Table, arm and tray of a shaking incubator deck weigh 13.7 kg and circle at a radius of 12.5 mm, up to 400 rpm. We need the weight on the crank shaft that balances them with a 5 kg load on the tray.

Datum is the shaft's axis at the top face of its 80 mm flange, where the weight rests. A round web, 46 mm across, rises 10 mm above that face. The flange has three M5 threads on a 33 mm radius, one of them directly opposite the crank journal.

Idler cranks stand 174 mm from the axis at the nearest. The hub of the table's arm passes over the web and flange 12 mm above the datum face. For heavier loads, flat balance plates are screwed on top of the weight with M5 screws, 80 mm from the axis on the side opposite the journal and 68 mm to each side.

It gets damp and is splashed with ethanol. 1,200 a year.

Balance asks for (13.7 + 5) kg × 12.5 mm = 234 kg mm within a 174 mm radius and 12 mm of height. Steel is dense and cheap, and a flat plate can be laser-cut, so I used 10 mm S235, powder-coated against damp.

- **Shape:** a sector of 168 mm radius and 160° gives about 239 kg mm and clears the idlers by 6 mm. A full half-disc would add only 1.5% of balance for 11% more steel, because its ends lie almost beside the axis.
- **Hub:** a 48 mm radius round the shaft covers the flange and takes its three screws. The 46.4 mm bore centres the weight on the web.
- **Thickness:** 10 mm ends level with the web, 2 mm under the arm's hub. The fixing screws are therefore countersunk.
- **Balance plates:** two tapped M5 holes take their screws.

At 400 rpm the weight pulls with 0.239 kg m × (41.9 rad/s)² = 420 N, shared by three M5 screws.

CAD program (CadQuery, mm):

```python
"""Counterweight."""

from math import cos, radians, sin
import cadquery as cq

SIDES = (-1, 1)
WEB_D = 46
WEIGHT_R, WEIGHT_T, WEIGHT_ARC = 168, 10, 160
HUB_R = 48
TRIM_SCREWS = [(s * 68, 80) for s in SIDES]
WEIGHT_SCREWS = [(33 * cos(radians(a)), 33 * sin(radians(a))) for a in (90, 210, 330)]


def sunk(wp, spots, m):
    """Clearance holes for ISO 10642 screws whose heads lie flush in the plane."""
    return wp.pushPoints(spots).cskHole(1.1 * m, 2.24 * m, 90)


start = radians(90 - WEIGHT_ARC / 2)
dx, dy = cos(start), sin(start)

weight = (
    cq.Workplane("XY")
    .moveTo(HUB_R * dx, HUB_R * dy)
    .lineTo(WEIGHT_R * dx, WEIGHT_R * dy)
    .threePointArc((0, WEIGHT_R), (-WEIGHT_R * dx, WEIGHT_R * dy))
    .lineTo(-HUB_R * dx, HUB_R * dy)
    .threePointArc((0, -HUB_R), (HUB_R * dx, HUB_R * dy))
    .close()
    .extrude(WEIGHT_T)
    .edges("|Z")
    .fillet(8)
    .faces(">Z")
    .workplane(origin=(0, 0, 0))
    .hole(WEB_D + 0.4)
)
weight = sunk(weight, WEIGHT_SCREWS, 5)
weight = weight.pushPoints(TRIM_SCREWS).hole(5)

result = weight
```
